Liquid has to get from a hose onto a spinning atomizer disc, past the motor shaft that drives it. This fixed part does that, directly under the motor.

From the motor's face downward, on its axis:
- the motor is 46 mm across, with M3 threads 15 mm to either side, for screws 20 mm long;
- its shaft is 5 mm across;
- the disc's hub, 7.6 mm across, starts at 14 mm;
- the disc's ribs start at 17.5 mm, outside a radius of 9.5 mm, and its plate at 20 mm.

The hose ends in an 8 mm push-in elbow, 14 mm across. Its axis is 8 mm below the face; its mouth is 10 mm from the shaft's axis and it takes 18 mm of stem.

Flow is 7 L/min at no more than 1.2 bar, of pesticide or liquid fertiliser. The disc reaches 14,000 rpm and must touch nothing. We need 40,000 a year.

The liquid should meet the disc at its centre, so I surround the hub with an 11 mm well, open at the bottom. That leaves about 1.7 mm all round the hub, and the liquid drops through onto the plate. The well's end stops 3 mm above the plate and 0.5 mm above the ribs.

An 8 mm stem feeds the well from the side. Its bore tapers from 5.6 to about 5.2 mm; 7 L/min passes there at 5.5 m/s, costing about 0.15 bar. The fitting seals on the stem's outside, where a mould seam would leak, so one slide forms the stem inside and out. The rim and floor are cut away beside it to admit the fitting.

PP-GF30 resists the chemicals and moulds well in this number. The body is a shallow cup with a 2.5 mm floor and two screw bosses against the motor. The shaft has 0.3 mm of clearance, so some liquid may creep up; two drains of about 2.8 mm empty the cup. The column round the shaft stops 1 mm short of the motor's face, so that this liquid runs over its top into the cup; a column that touched the face would hold it at the shaft's opening.

CAD program (CadQuery, mm):

```python
"""Feed piece. z points up along the shaft's axis, with the motor's face at z = -232; the stem points along +x."""

import math
import cadquery as cq

DISC_MOTOR_Z = -232
FEED_Z = -240
FEED_FLOOR = -244.5
HOUSING_D = 46
FEED_SCREWS = [(0, 15), (0, -15)]


def tan(degrees):
    return math.tan(math.radians(degrees))


def circle_of(radius, angles):
    return [(radius * math.cos(math.radians(a)), radius * math.sin(math.radians(a))) for a in angles]


def boss(d, z0, z1, draft=0, at=((0, 0),)):
    """Round bosses or cored holes, d across at z0 and narrowing toward z1."""
    height = abs(z1 - z0)
    cone = cq.Solid.makeCone(
        d / 2,
        d / 2 - height * tan(draft),
        height,
        cq.Vector(0, 0, z0),
        cq.Vector(0, 0, math.copysign(1, z1 - z0)),
    )
    return cq.Workplane("XY").pushPoints(list(at)).eachpoint(lambda loc: cone.moved(loc))


FEED_SPIGOT = 28
FEED_BORE = 5.6
FEED_PARTING = FEED_FLOOR + 1.5

r, top, floor = HOUSING_D / 2, DISC_MOTOR_Z, FEED_FLOOR + 2.5

# the column stops short of the motor, so that liquid from the shaft runs into the cup
cup = (
    cq.Workplane("XZ")
    .polyline([
        (0, top - 1), (7.4, top - 1), (7.55, floor), (r - 2.5, floor), (r - 2.3, top), (r - 0.15, top),
        (r, FEED_PARTING), (r - 0.05, FEED_FLOOR), (6.6, FEED_FLOOR), (6.5, -249), (0, -249),
    ])
    .close()
    .revolve(360, (0, 0, 0), (0, 1, 0))
)

# room for the fitting
notch_width, notch_height = 2 * 7.6, DISC_MOTOR_Z - FEED_FLOOR + 16
notch_depth = r + 1 - 7
flare = 2 * notch_depth * tan(1)
notch = (
    cq.Workplane("YZ", origin=(7, 0, (FEED_FLOOR + DISC_MOTOR_Z) / 2))
    .rect(notch_width, notch_height)
    .workplane(offset=notch_depth)
    .rect(notch_width + flare, notch_height + flare)
    .loft(ruled=True)
)

# seamless stem for an 8 mm push-in fitting, ISO 14743
stem = (
    cq.Workplane("XZ", origin=(0, 0, FEED_Z))
    .polyline([(5, 0), (5, 4.13), (FEED_SPIGOT - 0.6, 3.93), (FEED_SPIGOT, 3.6), (FEED_SPIGOT, 0)])
    .close()
    .revolve(360, (0, 0, 0), (1, 0, 0))
)

bore_depth = FEED_SPIGOT - 3
bore = cq.Solid.makeCone(
    FEED_BORE / 2,
    FEED_BORE / 2 - bore_depth * tan(0.5),
    bore_depth,
    cq.Vector(FEED_SPIGOT, 0, FEED_Z),
    cq.Vector(-1, 0, 0),
)

result = (
    cup.cut(notch)
    .union(boss(8, FEED_PARTING, top, 1, FEED_SCREWS))
    .union(stem)
    .cut(boss(11, -249, top - 3, 1))  # well round the disc's hub
    .cut(boss(5.6, top, top - 4, 0.5))
    .cut(boss(3.6, top, FEED_FLOOR, 0.5, FEED_SCREWS))
    .cut(boss(3.2, top, FEED_FLOOR, 1, circle_of(16, (135, 225))))  # drains
    .cut(bore)
)
```
